This link joins a robot's shoulder bend to the roll joint above its elbow. One shape serves both arms, 200 a year.

Origin on the shoulder's bending axis, which is y; z runs along the arm.

- Shoulder drive: output face at y = -35.5, facing -y, with a 46 mm spigot that stands 2.5 mm out of its barrel and enters this link by 1.5 mm, six M4 threads on a 34 mm circle and a 3 mm dowel. Its barrel, 78 mm across, begins at y = -33 and turns beside this link.
- Elbow roll drive, pushed in from the far end: 62 mm across, output at z = 176.5, clamped on a shoulder at z = 143.5 by six M3 screws on a 56 mm circle. Its motor behind is 47 mm across and reaches z = 104.
- The next link starts at z = 175 and is 78 mm across.
- A black ring, 78 mm outside and 4 mm wide, is glued on a 75 mm step round this link's far end, from z = 170 to 174.
- Three 2 mm cores run from the shoulder drive's centre to the back of the elbow drive, unseen.
- Torque about the shoulder axis: 47 N m lasting, 120 N m peak.
- Wiped with a damp cloth; smooth outside.

The link must pass from a disc beside the shoulder to a hollow tube on the arm's centre line, with a cable path inside. Milling that from solid would waste most of the block and leave corners, so it is investment cast in A356. The elbow drive's seat is cast with 1 mm of allowance and then bored; the shoulder drive's is cut 1.5 mm deep into the solid disc.

The tube is 78 mm outside, to match its neighbour, with a wall of about 4 mm (2.5 mm under the black ring). Casting sets that wall: at peak torque, 120,000 / 16,400 mm³ is only 7 MPa in the tube.

Six ribs, 7 mm wide, stand inside the tube. Bored to 62 mm, they centre the elbow drive and hold its M3 threads, and the cable passes between them.

The disc is 78 mm across, like the barrel beside it. Its drive screws sit on a 5 mm floor in a 44 mm pocket, which a round cap in a 64 mm seat closes. From the pocket an 8 mm hole slopes at 23° into the tube, so the cores bend gently. Behind the disc the casting is hollowed to 80 mm, 1 mm clear of the barrel, and 0.6 mm at the fillet in its corner.

CAD program (build123d, mm):

```python
"""Upper arm."""

import functools
import math
from bisect import bisect
from collections import namedtuple
from dataclasses import dataclass
from itertools import accumulate
from build123d import *

UPPER_SEAM = 174
PITCH = {2: 0.4, 2.5: 0.45, 3: 0.5, 4: 0.7, 5: 0.8, 6: 1, 8: 1.25, 10: 1.5, 16: 1.5}
CLEAR = {2: 2.4, 2.5: 2.9, 3: 3.4, 4: 4.5, 5: 5.5, 6: 6.6, 8: 9, 10: 11}
PILOT = 1.5  # how deep a drive's output enters the link it turns
GAP = 1  # between two links
STOCK = 1  # machining allowance on castings
UP, DOWN = (0, 0, 1), (0, 0, -1)
LOW = (Align.CENTER, Align.CENTER, Align.MIN)
SIDES = (1, -1)
Bore = namedtuple("Bore", "kind at along d depth blind sink", defaults=(False, 0))  # kind: plain, tap, ream or flat


def ring(circle, count, z=0, start=0):
    """Points of a bolt circle."""
    return [Vector(circle / 2, 0, z).rotate(Axis.Z, start + 360 * k / count) for k in range(count)]


def point(frame, *at):
    return (frame * Pos(Vector(*at))).position


def way(frame, *along):
    return point(frame, *along) - frame.position


def facing(at, z, x=None):
    return Plane(at, x_dir=x, z_dir=z).location


def carried(frame, bores):
    return [b._replace(at=point(frame, b.at), along=way(frame, b.along)) for b in bores]


def half_section(profile):
    """The sketch that a turned piece is revolved from."""
    with BuildSketch(Plane.XZ) as sketch:
        with BuildLine():
            Polyline([(d / 2, z) for d, z in profile], close=True)
        make_face()
    return sketch.sketch


def spun(profile):
    with BuildPart() as part:
        revolve(half_section(profile))
    return part.part


def rod(d, z0, z1):
    return Solid.make_cylinder(d / 2, abs(z1 - z0), Plane.XY.offset(min(z0, z1)))


def drill_depth(bore):
    """How deep the drill's full diameter goes: three pitches past a blind thread."""
    return bore.depth + (3 * PITCH[bore.d] if bore.kind == "tap" and bore.blind else 0)


def holes(bores):
    """What drills, taps and reamers take away."""
    tools = []
    for b in bores:
        mouth = [(0, -0.5), (b.sink, -0.5), (b.sink, 0), (b.d, (b.sink - b.d) / 2)] if b.sink else [(0, -0.5), (b.d, -0.5)]
        core, deep = b.d - PITCH[b.d] if b.kind == "tap" and b.blind else b.d, drill_depth(b)
        tail = [(core, b.depth), (core, deep)] if deep > b.depth else []
        tip = deep + (0.3 * core if b.blind and b.kind != "flat" else 0)
        tools.append(facing(b.at, b.along) * spun(mouth + [(b.d, b.depth), *tail, (0, tip)]))
    return tools


def section(x, y0, y1, z0, z1, n):
    """The outline across X at x. n: 2 an ellipse, 3 full, 6 nearly square."""
    y, half, mid, edges = (y0 + y1) / 2, (y1 - y0) / 2, (z0 + z1) / 2, []
    for high in (z1 - mid, z0 - mid):
        turns = [k * math.pi / 200 for k in range(201)]
        rise = [math.sin(t) ** (2 / n) if 0 < k < 200 else 0 for k, t in enumerate(turns)]
        fine = [(y + half * math.copysign(abs(math.cos(t)) ** (2 / n), math.cos(t)), mid + high * r) for t, r in zip(turns, rise)]
        run = [0, *accumulate(math.dist(a, b) for a, b in zip(fine, fine[1:]))]
        spots = [(bisect(run, s := run[-1] * k / 12) - 1, s) for k in range(1, 12)]
        inner = [[a + (b - a) * (s - run[i]) / (run[i + 1] - run[i]) for a, b in zip(fine[i], fine[i + 1])] for i, s in spots]
        ways = [Vector(0, 0, math.copysign(run[-1] / 12, sign * high)) for sign in SIDES]
        edges.append(Edge.make_spline([Vector(x, *p) for p in (fine[0], *inner, fine[-1])], ways, parameters=list(range(13)), scale=False))
    return Wire(edges)


def even(rows, count):
    """Rows at even steps, on curves that pass through the given ones and never overshoot them."""
    steps = [math.hypot(b[0] - a[0], max(abs(v - u) for u, v in zip(a[1:5], b[1:5]))) for a, b in zip(rows, rows[1:])]
    rates = [[(v - u) / h for u, v in zip(a, b)] for a, b, h in zip(rows, rows[1:], steps)]
    slopes = [rates[0], *([2 * p * q / (p + q) if p * q > 0 else 0 for p, q in zip(a, b)] for a, b in zip(rates, rates[1:])), rates[-1]]
    out = []
    for i in range(count):
        s, k = i * sum(steps) / (count - 1), 0
        while k < len(steps) - 1 and s > steps[k]:
            s, k = s - steps[k], k + 1
        t, h = s / steps[k], steps[k]
        out.append([(1 + 2 * t) * (1 - t) ** 2 * a + t * (1 - t) ** 2 * h * p + t * t * (3 - 2 * t) * b + t * t * (t - 1) * h * q for a, b, p, q in zip(rows[k], rows[k + 1], slopes[k], slopes[k + 1])])
    return out


@functools.cache
def body(rows, count=14):
    """A smooth solid along Z through rows (z, half width in X, y0, y1) or (z, half width, y0, y1, fullness)."""
    laid = even([(r[0], -r[1], r[1], r[2], r[3], r[4] if len(r) > 4 else 2) for r in rows], count)
    return Solid.make_loft([Plane((0, 0, 0), (0, 0, 1), (0, 1, 0)) * section(*r) for r in laid])


Bearing = namedtuple("Bearing", "name bore d width grams")
Core = namedtuple("Core", "name bearing tail tube_bore stub tight brake_d brake_h brake_grams screw screw_length circle lead board_d keeper magnet")  # magnet: outside of the motor's encoder ring
SMALL = Core("small", Bearing("6703", 17, 23, 4, 4), Bearing("6700", 10, 15, 4, 1.9), 8, 15, 0.03, 38, 9, 55, 2, 20, 33, 2.5, 41, 10, 26)
Gear = namedtuple("Gear", "cup ratio mean_nm peak_nm grams split")  # split: the depth at which the output bearing meets the circular spline
Brake = namedtuple("Brake", "name nm")  # through the gear it gives about the gear's own peak
CARRIER_H, FILM_T, BOARD_T = 5, 0.5, 1.6
TUBE_GAP = 1.5  # the turning cable tube ends this far short of the fixed board
SHOULDER_RING = 8  # thickness of the tapped ring that other links have in place of ribs
EFFICIENCY, OVERLOAD = 0.7, 3  # of a reducer; a motor's peak over its lasting torque


@dataclass(frozen=True)
class Drive:
    size: int
    core: Core
    gear: Gear
    holder: Brake
    d: int
    length: int
    flange: int
    bolt: int
    bolt_circle: float
    bolts: int
    out_d: int
    out_bolt: int
    out_circle: int
    out_bolts: int
    stator: int
    stator_bore: int
    rotor_bore: int
    stack: int
    turns: float
    motor_nm: float
    motor_grams: int

    rated = property(lambda j: min(j.gear.mean_nm, round(j.motor_nm * j.gear.ratio * EFFICIENCY, 1)))
    peak = property(lambda j: min(j.gear.peak_nm, round(OVERLOAD * j.rated)))
    teeth_d = property(lambda j: round(j.size * 2.54, 1))
    spigot = property(lambda j: round(j.teeth_d + 4))
    front = property(lambda j: PILOT + GAP + j.bolt)  # the case's front, under the screw heads
    split = property(lambda j: j.gear.split)
    seat = property(lambda j: j.length + 2 * j.flange)  # the face that bears on the link
    housing_d = property(lambda j: j.stator + (4 if j.core is SMALL else 5))
    neck = property(lambda j: j.housing_d + (1 if j.core is SMALL else 2))  # the link's bore round the motor
    stack_top = property(lambda j: j.length + j.core.bearing.width + 1.5 + j.turns)
    wall = property(lambda j: j.stack_top + j.stack + j.turns + 1)
    brake = property(lambda j: j.wall + j.core.bearing.width + 2)
    rings = property(lambda j: j.brake + j.core.brake_h)
    board = property(lambda j: j.rings + CARRIER_H + FILM_T)
    back = property(lambda j: j.board + BOARD_T)
    tube = property(lambda j: j.board - TUBE_GAP)
    dowel = property(lambda j: 3 if j.core is SMALL else 5)
    bolt_length = property(lambda j: 5 * math.ceil((j.seat - j.front + 2 * j.bolt) / 5))


D17 = Drive(17, SMALL, Gear("flat cup", 120, 27, 37, 390, 15), Brake("elbow", 0.3), 62, 27, 3, 3, 56, 6, 40, 4, 29, 6, 43, 29, 21, 10, 3.5, 0.28, 95)
D20 = Drive(20, SMALL, Gear("long cup", 160, 64, 120, 720, 14), Brake("small", 0.6), 70, 42, 3, 3, 64, 12, 46, 4, 34, 6, 50, 35, 26, 12, 4, 0.42, 140)


def case_points(j, depth):
    return ring(j.bolt_circle, j.bolts, -depth, 180 / j.bolts)


def seat_holes(j, blind):
    """The link's threads for a cartridge."""
    reach = j.front + j.bolt_length - j.seat + 2 * PITCH[j.bolt]
    return [Bore("tap", p, DOWN, j.bolt, math.ceil(reach) if blind else SHOULDER_RING + 0.5, blind) for p in case_points(j, j.seat)]


def out_points(j, z=0):
    return ring(j.out_circle, j.out_bolts, z)


def dowel_point(j):
    return ring(j.out_circle, 1, 0, 30 if j.out_bolts == 4 else 180 / j.out_bolts)[0]


def driven_holes(j, thick):
    """Screw and dowel holes of a piece that is bolted on an output."""
    return [*[Bore("plain", p, UP, CLEAR[j.out_bolt], thick + 0.5) for p in out_points(j)], Bore("ream", dowel_point(j), UP, j.dowel, thick + 0.5)]


Barrel = namedtuple("Barrel", "name drive d face top pocket way window")  # face: how far the driven disc lies from the link's middle; top, pocket: of that disc
Way = namedtuple("Way", "d z run")  # the disc's slanting cable hole, its height under the cap's rim, and the height at which the cable crosses the floor
SHOULDER = Barrel("Shoulder", D20, 78, 34, 17, 44, Way(8, 9.3, 12), (4.5, -12.5, 6.5))  # the last group is a cable window in the shoulder drive's barrel, not in this link
Roll = namedtuple("Roll", "name drive d band screw screws")  # band: width of the black ring at the link's end; screw, screws: size and number in the next link
UPPER_ROLL = Roll("Upper arm", D17, 78, 4, 3, 6)
DISC_FLOOR, CAP_SEAT, DISC_FILLET = 5, 3, 2
RIB = 7
CABLE_SLOPE = 23
UPPER_LINE = 40
LINE_DEEP = 0.5
END = -PILOT - GAP  # where a link ends, under the output face
REACH = 60  # cores run this far out of a casting
UPPER_ROWS = ((8, 25, -50, -24, 4), (35, 28, -51.5, -16, 4), (55, 31, -50, 6, 3), (80, 36, -45.5, 29, 2.2), (105, 39, -40.5, 38), (130, 39, -39, 39), (UPPER_SEAM + STOCK, 39, -39, 39))
UPPER_ROOM = ((52, 19, -33, -8), (64, 26, -33.5, 9), (82, 31.5, -34, 24), (105, 34.5, -34.5, 33), (130, 34.8, -34.8, 34.8), (UPPER_SEAM + 4, 35, -35, 35))


def bend_frame(barrel):
    """The output face of a bending joint, in the frames of both its links."""
    return Pos(0, -barrel.face - PILOT, 0) * Rot(90, 0, 0)


def roll_frame(z):
    """The output face of a roll joint whose driven link begins at z."""
    return Pos(0, 0, z + PILOT)


def tube_frame(seam):
    """The cartridge at the end of a tube, turned so that the cable hole opens between two ribs."""
    return roll_frame(seam + GAP) * Rot(0, 0, 30)


def cartridge_seat(j, d, face=END):
    """The faced end of a link of that diameter, and the bore and shoulder that take a cartridge."""
    return spun([(0, face + 2), (d + 1, face + 2), (d + 1, face), (j.d + 1, face), (j.d, face - 0.5), (j.d, -j.seat), (0, -j.seat)])


def disc_blank(barrel):
    with BuildPart() as disc:
        with Locations((0, 0, -PILOT)):
            Cylinder(barrel.d / 2, barrel.top + PILOT, align=LOW)
        fillet(disc.edges().sort_by(Axis.Z)[-1], 4)
    return disc.part


def disc_core(barrel):
    return rod(barrel.pocket - 2 * STOCK, DISC_FLOOR + STOCK, barrel.top + REACH)


def disc_clearance(barrel):
    """The room that the other link's barrel turns in."""
    with BuildPart() as room:
        add(rod(barrel.d + 2 * GAP, -PILOT, -2 * REACH))
        fillet(room.edges().sort_by(Axis.Z)[-1], DISC_FILLET)
    return room.part


def pilot_cut(j, face):
    return spun([(0, face - PILOT - 1), (j.out_d + 1, face - PILOT - 1), (j.out_d + 1, face - PILOT), (j.out_d, face - PILOT + 0.5), (j.out_d, face), (0, face)])


def disc_cuts(barrel):
    top, seat, bore = barrel.top, barrel.top - CAP_SEAT, barrel.d - 14
    room = [(0, top + 1), (bore + 1, top + 1), (bore + 1, top), (bore, top - 0.5), (bore, seat), (barrel.pocket, seat), (barrel.pocket, DISC_FLOOR), (0, DISC_FLOOR)]
    return [spun(room), pilot_cut(barrel.drive, 0), *holes(disc_holes(barrel))]


def disc_clock(barrel):
    """An output with four screws is turned so that the cable leaves between two of them."""
    return Rot(0, 0, 45 * (barrel.drive.out_bolts == 4))


def disc_holes(barrel):
    return [*carried(disc_clock(barrel), driven_holes(barrel.drive, DISC_FLOOR + STOCK)), Bore("plain", (0, 0, 0), UP, 12, DISC_FLOOR + STOCK + 0.5)]


def disc_way(barrel, toward):
    """Where the slanting hole passes under the cap's rim, in the link's frame; Z runs into the link's tube."""
    along = Vector(0, math.sin(math.radians(CABLE_SLOPE)), toward * math.cos(math.radians(CABLE_SLOPE)))
    return facing((0, -barrel.face - PILOT - barrel.way.z, toward * (barrel.d / 2 - 8)), along)


def disc_cable_hole(barrel, toward):
    frame, before = disc_way(barrel, toward), 9 + (barrel.d - 16 - barrel.pocket) / 2
    return Bore("plain", point(frame, 0, 0, -before), way(frame, UP), barrel.way.d, before + 45)


def ribs(j, length):
    """The ribs in a tube: they centre the cartridge and take its screws."""
    with BuildPart() as part:
        with BuildSketch(Plane.XY.offset(STOCK - j.seat)):
            with PolarLocations(j.neck / 2 + 15, j.bolts, 180 / j.bolts):
                SlotOverall(30, RIB)
        extrude(amount=-length)
        with BuildSketch(Plane.XY.offset(STOCK - j.seat)):
            with PolarLocations(j.d / 2 - STOCK + 10, j.bolts, 180 / j.bolts):
                Rectangle(20, RIB)
        extrude(amount=j.seat + END)
    return part.part


def tube_cuts(roll):
    j, band = roll.drive, END - roll.band
    return [cartridge_seat(j, roll.d), spun([(roll.d - 3, END + 2), (roll.d + 2, END + 2), (roll.d + 2, band), (roll.d - 3, band)]), *holes(seat_holes(j, True))]


Casting = namedtuple("Casting", "skin cores")  # cores: (solid, the way it is drawn out)


def poured(casting):
    return casting.skin.cut(*[core for core, _ in casting.cores])


def disc_link_casting(barrel, rows, room, toward):
    """A disc that flows into a tube."""
    place = bend_frame(barrel)
    with BuildPart() as skin:
        add(body(rows))
        add(place * disc_clearance(barrel), mode=Mode.SUBTRACT)
        add(place * disc_blank(barrel))
    return Casting(skin.part, [(place * disc_core(barrel), Vector(0, -1, 0)), (place * disc_clearance(barrel), Vector(0, 1, 0)), (room, Vector(0, 0, toward))])


@functools.cache
def upper_arm_casting():
    skin, cores = disc_link_casting(SHOULDER, UPPER_ROWS, body(UPPER_ROOM) - tube_frame(UPPER_SEAM) * ribs(D17, 110), 1)
    d, z = UPPER_ROLL.d - 2 * LINE_DEEP, UPPER_SEAM - UPPER_LINE
    return Casting(skin - spun([(d, z), (d + 4, z - 2), (d + 4, z + 2)]), cores)


with BuildPart() as link:
    add(poured(upper_arm_casting()))
    with Locations(bend_frame(SHOULDER)):
        add(disc_cuts(SHOULDER), mode=Mode.SUBTRACT)
    with Locations(tube_frame(UPPER_SEAM)):
        add(tube_cuts(UPPER_ROLL), mode=Mode.SUBTRACT)
    add(holes([disc_cable_hole(SHOULDER, 1)]), mode=Mode.SUBTRACT)

result = link.part
```
